Toy-car wheel centre, four per car, 200,000 a year; the face should look like a racing wheel.

Distances run outward along the axle from the wheel's inner edge.

- Axle: a 2 mm rod with 0.3 mm chamfers, ending at 6.7 mm. The wheel must stop on that end.
- A pulley 18 mm across, or a spacer, ends at 0.4 mm and passes on a 40 N inward push.
- Soft tyre, fitted by hand from the inner side. Its beads have 22.5 mm bores at 0.9–2.2 and 11.5–12.8 mm. It opens to 23.9 mm inside 0.9 mm and to 24.5 mm beyond 12.8 mm. Two opposite notches at 10.8–12.8 mm, 1.55 mm wide, reach 12 mm from the axis.

Stall torque is 9.7 mN m. Pupils press the wheel on with 100 N at most; our bores scatter by up to 0.07 mm. The tray leaves room to 24 mm.

Black PP, injection moulded, does this in one piece; the face is then flame-treated and painted silver.

The hub starts at 0.4 mm, against pulley or spacer. Its bore is 6.3 mm deep and ends in a cone that seats the rod's chamfer, so nobody sets the wheel by eye. Four crush ribs, 0.25 mm wide, on a 1.92 mm circle in a 2.1 mm bore absorb the scatter. They cap the push at 4 × 0.25 × 4.5 × 45 MPa × 0.3 = 61 N and hold 61 mN m. A plain pilot ahead of them lines the wheel up.

The barrel is 23 mm across with a wall of at least 1 mm, and the beads sit 0.25 mm tight a side. A lip 0.4 mm high keeps the tyre on, and two ribs 0.45 mm high drive it through the notches.

The face is 24.4 mm across, with six spokes 2.4 mm wide and 1.5 mm thick. Slides form the tyre's bed.

The part in build123d (millimetres):

```python
"""Wheel rim."""

from math import pi, radians, sin, tan
from build123d import *

PLY = 2.5
SIDE_Y = 21.4  # middle of each side plate
AXLE_D, AXLE_L, AXLE_CHAMFER = 2, 70, 0.3
END_PLAY = 0.7
BORE_D, PRESS_D, CRUSH_RIBS, CRUSH_RIB_W = 2.1, 1.92, 4, 0.25
RIM_GRIP = 4.5
LEAD_IN = 0.3
DRAFT = 1
BLEND_R = 0.5
RING_L = 2
PULLEY_W = 3
PULLEY_HUB_PROUD = 0.7
PULLEY_L = PULLEY_W + PULLEY_HUB_PROUD
SPACER_L = RING_L + PULLEY_L
RING_Y = SIDE_Y + PLY / 2 + END_PLAY / 2
RIM_HUB_Y = RING_Y + SPACER_L
WHEEL_W, FACE_R, FACE_T = 14, 12.2, 1.2
SPOKES = 6
SPOKE_W = 2.4
WINDOW_IN_R = 4.8
WINDOW_OUT_R = 10
WINDOW_CORNER = 0.8
DIMPLE_D, DIMPLE_R, CAP_D, CAP_GROOVE, MARK_DEPTH = 1, 3.4, 3.4, 0.6, 0.3
BARREL_R, BARREL_WALL = 11.5, 1
RIM_LIP_H, RIM_LIP_L = 0.4, 0.9  # the tyre is stretched over this lip
RIM_HUB_D, RIM_HUB_Z, RIM_CORE_D = 4.6, 0.4, 1.2
SPOKE_T = 1.5
RIM_BORE_L = AXLE_L / 2 - RIM_HUB_Y
KEY_W, KEY_H, KEY_L = 1.5, 0.45, 2  # two ribs that drive the tyre


def press_bore(length, grip=None, blind=False):
    """A bore with lead-ins, whose crush ribs grip a 2 mm shaft all along, or over its far part. A blind one ends in a cone that seats the axle's point."""
    clear, crest, end = BORE_D / 2, PRESS_D / 2, length - LEAD_IN
    mouth = [(clear, LEAD_IN), (clear, end - grip - LEAD_IN), (crest, end - grip)] if grip else [(crest, LEAD_IN)]
    floor = AXLE_D / 2 - AXLE_CHAMFER
    far_end = [(crest, length - (crest - floor)), (floor, length)] if blind else [(crest, end), (clear + LEAD_IN, length)]
    with BuildPart() as bore:
        with BuildSketch(Plane.XZ):
            Polygon((0, 0), (clear + LEAD_IN, 0), *mouth, *far_end, (0, length), align=None)
        revolve(axis=Axis.Z)
        with BuildSketch():
            Circle(clear)
            with PolarLocations(clear, CRUSH_RIBS):
                Rectangle(LEAD_IN, CRUSH_RIB_W, mode=Mode.SUBTRACT)
        extrude(amount=end if blind else length)
    return bore.part


def rings_at(part, z, *radii):
    """The round edges about the axis at a height, nearest to those radii."""
    level = [e for e in part.edges().filter_by(GeomType.CIRCLE) if abs(e.arc_center.Z - z) < 1e-3 and e.is_closed]
    return [min(level, key=lambda e: abs(e.radius - r)) for r in radii]


def spoke_window():
    """One opening between two spokes, along +x."""
    with BuildSketch() as window:
        Circle(WINDOW_OUT_R)
        Circle(WINDOW_IN_R, mode=Mode.SUBTRACT)
        apex, spread = SPOKE_W / 2 / sin(pi / SPOKES), FACE_R * tan(pi / SPOKES)
        Polygon((apex, 0), (apex + FACE_R, -spread), (apex + FACE_R, spread), align=None, mode=Mode.INTERSECT)
        fillet(window.vertices(), WINDOW_CORNER)
    return window.sketch


def tyre_keys(play=0):
    """Two short ribs on the rim's barrel, behind opposite spokes."""
    with BuildPart() as keys:
        with BuildSketch(Plane.XY.offset(WHEEL_W - FACE_T)):
            with Locations((0, -BARREL_R), (0, BARREL_R)):
                Rectangle(KEY_W + play, 2 * (KEY_H + play))
        extrude(amount=-KEY_L)
    return keys.part


flange, back, mouth, lip = WHEEL_W - FACE_T, WHEEL_W - SPOKE_T, BARREL_R - BARREL_WALL, BARREL_R + RIM_LIP_H
with BuildPart() as rim:
    with BuildSketch(Plane.XZ):  # the face, and the barrel that carries both beads of the tyre
        Polygon((0, WHEEL_W), (0, back), (mouth - back * tan(radians(DRAFT)), back), (mouth, 0), (BARREL_R, 0), (lip, RIM_LIP_H), (lip, RIM_LIP_L),
                (BARREL_R, RIM_LIP_L), (BARREL_R, flange), (FACE_R, flange), (FACE_R, WHEEL_W), align=None)
    revolve(axis=Axis.Z)
    fillet(rim.edges().filter_by(GeomType.CIRCLE).group_by(Axis.Z)[-1], LEAD_IN)
    with BuildSketch(Plane.XY.offset(RIM_HUB_Z)):
        Circle(RIM_HUB_D / 2)
    extrude(amount=back - RIM_HUB_Z, taper=-DRAFT)
    fillet(rings_at(rim, back, RIM_HUB_D / 2), BLEND_R)
    fillet(rings_at(rim, back, mouth), BLEND_R / 2)
    add(tyre_keys())
    seat = RIM_HUB_Z + RIM_BORE_L
    with Locations((0, 0, RIM_HUB_Z)):
        add(press_bore(RIM_BORE_L, RIM_GRIP, blind=True), mode=Mode.SUBTRACT)
    with BuildSketch(Plane.XY.offset(seat)):  # cores out the rest of the hub
        Circle(RIM_CORE_D / 2)
    extrude(amount=back - seat, taper=DRAFT, mode=Mode.SUBTRACT)
    with BuildSketch(Plane.XY.offset(WHEEL_W)):
        with PolarLocations(0, SPOKES):
            add(spoke_window())
    extrude(amount=-SPOKE_T, mode=Mode.SUBTRACT)
    with BuildSketch(Plane.XY.offset(WHEEL_W)):
        Circle(CAP_D / 2 + CAP_GROOVE)
        Circle(CAP_D / 2, mode=Mode.SUBTRACT)
        with PolarLocations(DIMPLE_R, SPOKES):
            Circle(DIMPLE_D / 2)
    extrude(amount=-MARK_DEPTH, mode=Mode.SUBTRACT)

result = rim.part
```
